Between a survey drone's petrol tank and its lift batteries stands a fixed wall with a doorway, 60 a year. Take the floor's top on the centre line as datum. The wall bonds to floor, shell, deck and a frame behind it, in a section about 198 mm wide and 147 mm high. The tank, 148 mm wide and 114 mm high when new and 3% larger once warm petrol has swollen it, must pass through and tilt on its way. A screwed door, 168 x 143 mm, closes the opening with M3 screws at 84 mm either side, 20 and 106 mm up; its tank support, 155 mm wide, enters between 49 and 119 mm. Cables cross about 90 mm out at 50 and 64 mm on both sides and at 78 mm on the right, a 5 mm fuel hose 88 mm to the left at 120 mm. The tank may push on the door with 90 N.

Passing the tank takes most of the wall away, so what remains is a frame that must hold screws and seal against vapour. I use 6 mm varnished plywood, laser-cut. The thickness gives the M3 inserts their full 6 mm of length; their holes are 5 mm.

The doorway is 156 mm wide and 138 mm high, which leaves 24 mm above the tank for tilting, or 21 mm once it has swollen. The door's 155 mm support enters with 0.5 mm on each side. All four inserts still have about 3.5 mm of wood toward the opening.

The swollen tank sets this width. It is 148 x 1.03 = 152.4 mm wide, so a 150 mm doorway, which clears a new tank by 1 mm on each side, would be 2.4 mm too narrow for it; at 156 mm it has 1.8 mm on each side. Only the lowest 5 mm are 150 mm wide: the floor is only 156 mm wide, so the wall stands on it with 3 mm at each side and would otherwise lose that bond. The tank's lower edges are rounded to 15 mm and clear these feet by almost 3 mm even when swollen.

The tank then leaves the aircraft by the battery hatch, which opens only 150 mm. On its way it passes the battery sockets, 75.5 mm out on the right, where a centred swollen tank reaches 76.2 mm. I ask the designer of deck and hatch for an opening of 156 mm, and the designer of the socket shelf to set the sockets and the shelf's edge 3 mm further out. Until the hatch is widened, a swollen tank passes this wall but cannot leave the aircraft.

Only 7 to 9 mm remains over the doorway, bonded to the deck. The cable holes are 8 mm and the hose hole 6 mm, small enough to be sealed round the leads with compound. The door lies bare on the wall, and at the bottom, where the doorway has no sill, it only meets the floor. Vapour could pass there to the batteries, so each time the door is closed, a bead of the same compound goes round its edge and along the floor. At both ends the bead also fills the gap beside the floor, which the door overhangs by 6 mm, and a dab goes under each screw head. The compound is polysulphide, which withstands petrol. It must cure before the batteries go back in, and is cut away with a plastic blade to open the door.

CAD program (build123d, mm):

```python
"""Front bulkhead, as a flat pattern: x to the aircraft's left, y up, z forward from the face on the frame. The floor's top, the brief's datum, lies at y = 272."""

import math
from functools import cache
from build123d import *

GLUE = 0.1  # bond line
NOSE_Y, CONE_Y, END_Y, WAIST_Z, SEAM_Z, BELLY_Z = -485, 940, 1235, 376, 375, 250
HULL = (
    (NOSE_Y, 101, 50, BELLY_Z, 413, WAIST_Z, 4, 3),
    (-420, 101, 50, BELLY_Z, 418, WAIST_Z, 4, 3.2),
    (-300, 101, 50, BELLY_Z, 421, WAIST_Z, 4, 3.4),
    (-120, 101, 50, BELLY_Z, 422, WAIST_Z, 4, 3.4),
    (120, 101, 50, BELLY_Z, 419, WAIST_Z, 4, 3.4),
    (300, 101, 50, BELLY_Z, 418, WAIST_Z, 4, 3.2),
    (540, 94, 46, BELLY_Z, 417, WAIST_Z, 4, 3),
    (660, 84, 38, 263, 416, WAIST_Z, 3.6, 2.8),
    (800, 70, 26, 294, 416, WAIST_Z, 3.2, 2.6),
    (CONE_Y, 54, 14, 326, 416, WAIST_Z, 2.8, 2.4),
    (1060, 38, 7, 347, 416, 380, 2.4, 2.2),
    (1160, 24, 4, 361, 415, 386, 2.2, 2),
    (1215, 14, 2, 371, 411, 391, 2, 2),
    (END_Y, 6, 1, 383, 401, 392, 2, 2),
)
DRAFT = 3  # degrees, of the shell's lower sides
TUB_WALL = 1.5
DECK_WALL = 2.7
LAP = 10
REBATE = TUB_WALL + GLUE
FRAME = 4
FLOOR = 4
FLOOR_Z = 268
FRAME_Y = (-464, -402, -262, -141, 55, 220)
FRAME_LEG = 17
GUIDE_Z = (322, 336, 350)
GUIDE_D = 8
DECK_Z = FLOOR_Z + FLOOR
DOOR_FRAME = 6
TANK_BAY = (FRAME_Y[3] - FRAME - DOOR_FRAME, FRAME_Y[5])
DOORWAY, DOOR, DOOR_SCREW_Z, DOOR_INSERT, HOSE_X, HOSE_HOLE = (150, 138, 21), (168, 143, 4), (292, 378), 5, 88, 6
TANK = (148, 357, 114)
TANK_SWELL = 1.03  # polyethylene grows so much in warm petrol; saddles and leads leave it the room
TANK_SADDLE_LIP = 1.3
DOORWAY_PLAY = 0.5
DOORWAY_FOOT = 5  # height of the wall's feet on the floor, which stand DOORWAY[0] apart
TANK_SADDLE_HALF = TANK[0] / 2 * TANK_SWELL + TANK_SADDLE_LIP
NIPPLE_Z, OVER_TANK = (DECK_Z + TANK[2] + rise for rise in (6, 9))
ARMING_Y = 254
CUT = Mode.SUBTRACT


def seat(point, way):
    return Plane(Vector(point), z_dir=Vector(way)).location


def station(y):
    """The plane across the fuselage at y, seen from the nose; it extrudes forward."""
    return Plane.XZ.offset(-y)


def faired(rows, y):
    """The row at y, on curves that pass through the given rows and never overshoot them."""
    k = max(0, min(sum(r[0] <= y for r in rows) - 1, len(rows) - 2))
    rate = lambda j, i: (rows[j + 1][i] - rows[j][i]) / (rows[j + 1][0] - rows[j][0])

    def slope(j, i):
        a, b = rate(max(j - 1, 0), i), rate(min(j, len(rows) - 2), i)
        return 2 * a * b / (a + b) if a * b > 0 else 0

    h = rows[k + 1][0] - rows[k][0]
    t = (y - rows[k][0]) / h
    return (y, *((1 + 2 * t) * (1 - t) ** 2 * rows[k][i] + t * (1 - t) ** 2 * h * slope(k, i) + t * t * (3 - 2 * t) * rows[k + 1][i] + t * t * (t - 1) * h * slope(k + 1, i) for i in range(1, len(rows[0]))))


def spline(points, tangents=None):
    return Edge.make_spline([Vector(p) for p in points], tangents, parameters=list(range(len(points))), scale=False)


def lines(*points):
    return [Edge.make_line(a, b) for a, b in zip(points, points[1:])]


def quarter(wide, high, n, lean, count=10):
    """A quarter of a superellipse from (wide, 0) to (0, high)."""
    points = []
    for k in range(count + 1):
        c, s = math.cos(math.pi / 2 * k / count), math.sin(math.pi / 2 * k / count)
        r = (abs(c) ** n + s ** n) ** (-1 / n)
        points.append(((wide - lean * r * s) * r * c, high * r * s))
    return points


def hull_edges(rows, y, wall=0):
    """The outline at y, wall inside the skin: crown, right side, belly, left side."""
    _, half, flat, belly, top, mid, below, above = faired(rows, y)
    inset = [wall * math.hypot(1, a - b) for a, b in zip(faired(rows, y + 0.5), faired(rows, y - 0.5))]
    half, belly, top = half - inset[1], belly + inset[3], top - inset[4]
    lean = (mid - belly) * math.tan(math.radians(DRAFT)) * min(below - 2, 1)
    side = [(flat + u, mid - v) for u, v in quarter(half - flat, mid - belly, below, lean)]
    crown = [(u, y, mid + v) for u, v in quarter(half, top - mid, above, 0)]
    other = [(-u, y, v) for u, _, v in crown[::-1]]
    step = math.pi / 20
    up, down, out = Vector(0, 0, top - mid) * step, Vector(0, 0, belly - mid) * step, Vector(half - flat - lean, 0, 0) * step
    return [
        spline(crown + other[1:], [up, -up]),
        spline([(-u, y, v) for u, v in side], [down + Vector(lean * step, 0, 0), out]),
        *lines((-flat, y, belly), (flat, y, belly)),
        spline([(u, y, v) for u, v in side[::-1]], [out, Vector(lean * step, 0, 0) - down]),
    ]


def hull_face(y, wall):
    """The section at y as a flat pattern: x across, y up."""
    return station(y).location.inverse() * Face(Wire(hull_edges(HULL, y, wall)))


def side_seat(y, z, wall=0):
    """The point of the left side at height z, its z axis pointing out of the skin."""
    crown, *_, flank = hull_edges(HULL, y, wall)
    side, low, high = (flank, 0, 1) if z < WAIST_Z else (crown, 0, 0.5)
    for _ in range(20):
        mid = (low + high) / 2
        low, high = (mid, high) if (side @ mid).Z < z else (low, mid)
    return seat(side @ low, Vector(0, 1, 0).cross(side % low))


DOOR_SCREWS = [(side * DOOR[0] / 2, z) for z in DOOR_SCREW_Z for side in (1, -1)]


def full_section(y):
    """All that lies inside tub and deck at y."""
    with BuildSketch() as section:
        add(hull_face(y, REBATE))
        with Locations((0, SEAM_Z - LAP - 0.5)):
            Rectangle(300, 100, align=(Align.CENTER, Align.MIN), mode=CUT)
        add(hull_face(y, DECK_WALL + GLUE))
    return section.sketch


def frame_half(y):
    """Half the width between a frame's legs."""
    return round(faired(HULL, y)[1]) - FRAME_LEG


def guide_x(y, z):
    return (side_seat(y, z, REBATE).position.X + frame_half(y)) / 2


def bulkhead(y, thick, frame_y, openings):
    """A wall from floor to deck, bonded to the frame at frame_y; its section is that at y. The leads are sealed in its holes with polysulphide."""
    guides = [(side, z) for side in (1, -1) for z in GUIDE_Z[:2]] + [(-1, GUIDE_Z[2])] * (frame_y < ARMING_Y)
    lip = side_seat(y, SEAM_Z - LAP - 1, DECK_WALL + GLUE).position.X
    with BuildPart() as wall:
        with BuildSketch():
            add(full_section(y))
            Rectangle(300, 2 * DECK_Z, mode=CUT)
            with Locations(*[(side * (lip + LAP), SEAM_Z - LAP - 0.5) for side in (1, -1)]):
                Rectangle(2 * LAP, 100, align=(Align.CENTER, Align.MIN), mode=CUT)
            with Locations(*[(side * guide_x(frame_y, z), z) for side, z in guides]):
                Circle(GUIDE_D / 2, mode=CUT)
            add(openings, mode=CUT)
        extrude(amount=thick)
    return wall.part


@cache
def make_front_bulkhead():
    """Each time the door is closed, its edge is sealed to wall and floor with polysulphide."""
    with BuildSketch() as openings:
        with Locations((0, DECK_Z)):
            RectangleRounded(2 * (TANK_SADDLE_HALF + DOORWAY_PLAY), 2 * DOORWAY[1], DOORWAY[2])  # the swollen tank and the door's saddle pass here
            Rectangle(300, 2 * DOORWAY_FOOT, mode=CUT)
            Rectangle(DOORWAY[0], 2 * DOORWAY_FOOT)  # between the feet
        with Locations((HOSE_X, NIPPLE_Z)):
            Circle(HOSE_HOLE / 2)
        with Locations(*DOOR_SCREWS):
            Circle(DOOR_INSERT / 2)
    return bulkhead(TANK_BAY[0], DOOR_FRAME, FRAME_Y[3], openings.sketch)


result = make_front_bulkhead()
```
